Staff open a heavy reagent drawer, and sometimes drag the whole cabinet, by one horizontal handle. You have the grip itself; two end posts are designed separately.

The posts' facing sides are 452 mm apart. Each has two 4.5 mm holes, 6 mm above and below the grip's centreline, for M4 screws that reach 8 mm into the grip. The centreline is 32.5 mm in front of the drawer's front panel. The posts stand 42.5 mm out and are 28 mm high, and the grip should not project beyond them.

Design for a 300 N pull at mid-length, straight out from the panel. Hands may be wet or gloved, and now and then there is acid on them. The colour is dark grey. We build 120 cabinets a year, with one grip each.

A solid bar, 20 mm deep and 25 high with R7 corners, fills the hand and lies flush with the posts' fronts. It leaves 22.5 mm behind it for fingers, enough for a bare hand or a thin glove but tight for a thick one.

Taken as hinged at the posts, the pull gives 300 x 452 / 4 = 34 N m. The section modulus in that direction is about 1,370 mm³, so the stress is 25 MPa, a tenth of what 6061-T6 yields at. The bar bends 0.6 mm.

The shape is constant, so it is sawn from a round-cornered extrusion and needs no milling. Each end has two M4 threads, 10 mm deep for 8 mm of screw. Two screws per end also stop the bar from turning in the hand. Powder coat gives the colour and keeps drips off the aluminium.

The model, in build123d:

```python
"""Handle bar."""

from build123d import *

PITCH = {3: 0.5, 4: 0.7, 5: 0.8, 6: 1, 8: 1.25, 12: 1.75}
BAR_HALF = 226
BAR_H = 25
BAR_D = 20
BAR_R = 7
BAR_SCREW_Z = 6
UP = (Align.CENTER, Align.CENTER, Align.MIN)


def facing(point, way):
    return Plane(point, z_dir=way).location


def drill(points, way, d, depth):
    with Locations(*[facing(p, way) for p in points]):
        Cylinder(d / 2, depth, align=UP, mode=Mode.SUBTRACT)


def tap_blind(points, way, m, depth):
    """A blind thread, drilled three pitches deeper."""
    drill(points, way, m, depth)
    drill(points, way, m - PITCH[m], depth + 3 * PITCH[m])


BAR_THREAD = 10

with BuildPart() as part:
    with BuildSketch(Plane.YZ):
        RectangleRounded(BAR_D, BAR_H, BAR_R)
    extrude(amount=BAR_HALF, both=True)
    for s in (-1, 1):
        tap_blind([(s * BAR_HALF, 0, z) for z in (-BAR_SCREW_Z, BAR_SCREW_Z)], (-s, 0, 0), 4, BAR_THREAD)

result = part.part
```
